A gripper moves each of its two jaws on a pair of parallel links. Design the jaw. Positions are from the inner link's pin, forward and away from the gripper's centre plane.

- Inner link: 14 mm thick, on a 5 mm pin at the origin, swinging through 50°.
- Outer link: a fork with a gap of 24.4 mm, on a 5 mm pin 14 mm back and 11 mm out.
- Closed, the origin lies 14.1 mm from the centre plane. Rubber pads 2 mm thick cover the gripping face.
- The jaw must grip up to at least 60 mm forward, and hold both flat objects and pipes that lie parallel to the pins.
- Force up to 200 N, also at the very tip.
- Mud and water.
- 80 a year, two to a gripper.

The jaw has to fit inside one link and around the other. It is 24 mm wide, to fill the outer link's fork, and has a slot of 14.4 mm for the inner link. The slot is open on both sides so that the link can swing. Both pin holes are reamed through the 4.8 mm cheeks.

The gripping face lies 12 mm inside the origin. With 2 mm pads, the jaws meet at the centre plane. It reaches 72 mm forward.

A flat face would let a pipe roll, so a V 26 mm long and 4 mm deep is cut across it at 47 mm. This makes the weakest section, 24 x 3.3 mm. With 200 N at the tip, 25 mm further out, it sees 5,000/44 = 114 MPa. 7075 takes that several times over, and the tip can stay 5 mm thin to get under objects.

The jaw is milled from a block, then forked from the side.

The part in CadQuery (millimetres):

```python
"""Jaw."""

import cadquery as cq

PALM_T = 24
LINK_T = 14
PIN_D = 5
OUTER_PIVOT = (-14, 11)
JAW_L = 72
JAW_FACE = -12
VEE_X = 47
VEE_HALF = 13
VEE_DEPTH = 4

# corners (u, v), or (u, v, radius) where they are rounded
vee = (VEE_X - VEE_HALF, JAW_FACE), (VEE_X, JAW_FACE + VEE_DEPTH, 3.2), (VEE_X + VEE_HALF, JAW_FACE)
outline = [
    (-23, 12, 4),
    (-3, -7, 6),
    (12, -7, 6),
    (20, JAW_FACE),
    *vee,
    (JAW_L, JAW_FACE),
    (JAW_L, JAW_FACE + 5, 2),
    (26, -3, 20),
    (-13, 19, 4),
]

jaw = cq.Workplane("XY").polyline([p[:2] for p in outline]).close().extrude(PALM_T / 2, both=True)
for u, v, radius in (p for p in outline if len(p) > 2):
    jaw = jaw.edges(cq.selectors.NearestToPointSelector((u, v, 0))).fillet(radius)

link_slot = (
    cq.Workplane("XY")
    .box(38, 50, LINK_T + 0.4)
    .edges("|Y")
    .fillet(3.2)
    .translate((-11, 0, 0))
)
jaw = jaw.cut(link_slot)

jaw = (
    jaw.faces(">Z")
    .workplane(origin=(0, 0, 0))
    .pushPoints([(0, 0), OUTER_PIVOT])
    .cskHole(PIN_D, PIN_D + 0.6, 90)
)

result = jaw
```
